An air cylinder and a guide tube must sit on one axis, nose to tail, with this block between them. The block also carries the whole unit on a side stub.

- Both neighbours end in flanges of 55 × 35 mm, each with a spigot of 28.45 mm, 2 mm long, and four M5 bolts on 40 × 21 mm that reach 6.4 mm past the flange.
- In front of the cylinder's spigot sits a hexagon nut, 24 mm across flats and 5 mm thick.
- The drive, up to 18.5 mm across, is drawn out through the block for service.
- The stub is mild steel, 20 mm in diameter, and its root can be flatted to suit. It stands on a long side, 17.5 mm from the axis, and has a centring pip of 5.9 × 0.8 mm.

The stub passes on 57 N m from a hand on the unit; the cylinder pushes with 188 N.

Alignment settles this part. Two registers of 28.5 H8 take the spigots, and both are cut after the stub is welded on, so the weld's distortion is machined away.

The thickness follows from what goes inside. The rear register is 7.5 mm deep, for 2 mm of spigot and the 5 mm nut, whose corners just clear its wall. The front one is 2.5 mm deep. A 5 mm land between them makes 15 mm. Bolts from both sides share four through threads: 2 × 6.4 = 12.8 mm, so their ends do not meet. The 20.5 mm hole lets the 18.5 mm drive out with 1 mm to spare all round.

The outline matches the flanges. A seat of 6 mm, 1 mm deep, in the middle of one long side locates the stub. The block is S235, for welding, milled from the solid and zinc plated last.

The part in FreeCAD (millimetres):

```python
"""Flange block."""

import FreeCAD as App
import Part
from FreeCAD import Vector

LEAD_IN = 0.5
FLANGE_L, FLANGE_W, FLANGE_R = 55, 35, 3
FLANGE_BOLT, FLANGE_PITCH = 5, (40, 21)
BLOCK_T = 15
REGISTER_D, REAR_REGISTER_DEPTH, FRONT_REGISTER_DEPTH = 28.5, 7.5, 2.5  # the rear one also holds the cylinder's nut
BLOCK_HOLE = 20.5  # the drive, up to 18.5 across, draws out through it
STUB_SEAT_D = 6
STUB_SEAT_DEPTH = 1


def bore(d, length, lead_in=LEAD_IN):
    """The room of a bore from z = 0 to length, with its lead-in."""
    mouth = Part.makeCone(d / 2 + lead_in, d / 2, lead_in)
    return mouth.fuse(Part.makeCylinder(d / 2, length - lead_in, Vector(0, 0, lead_in)))


def flange(bolt_hole, thickness):
    plate = Part.makeBox(FLANGE_L, FLANGE_W, thickness, Vector(-FLANGE_L / 2, -FLANGE_W / 2, 0))
    corners = [e for e in plate.Edges if e.BoundBox.ZLength > thickness / 2]
    plate = plate.makeFillet(FLANGE_R, corners)
    for x in (-FLANGE_PITCH[0] / 2, FLANGE_PITCH[0] / 2):
        for y in (-FLANGE_PITCH[1] / 2, FLANGE_PITCH[1] / 2):
            plate = plate.cut(Part.makeCylinder(bolt_hole / 2, thickness, Vector(x, y, 0)))
    return plate


block = flange(FLANGE_BOLT, BLOCK_T)
block = block.cut(Part.makeCylinder(BLOCK_HOLE / 2, BLOCK_T))
block = block.cut(bore(REGISTER_D, REAR_REGISTER_DEPTH))
front_register = bore(REGISTER_D, FRONT_REGISTER_DEPTH)
front_register.Placement = App.Placement(Vector(0, 0, BLOCK_T), App.Rotation(Vector(1, 0, 0), 180))
block = block.cut(front_register)
block = block.cut(
    Part.makeCylinder(STUB_SEAT_D / 2, STUB_SEAT_DEPTH, Vector(0, -FLANGE_W / 2, BLOCK_T / 2), Vector(0, 1, 0))
)

result = block
Part.show(result)
```
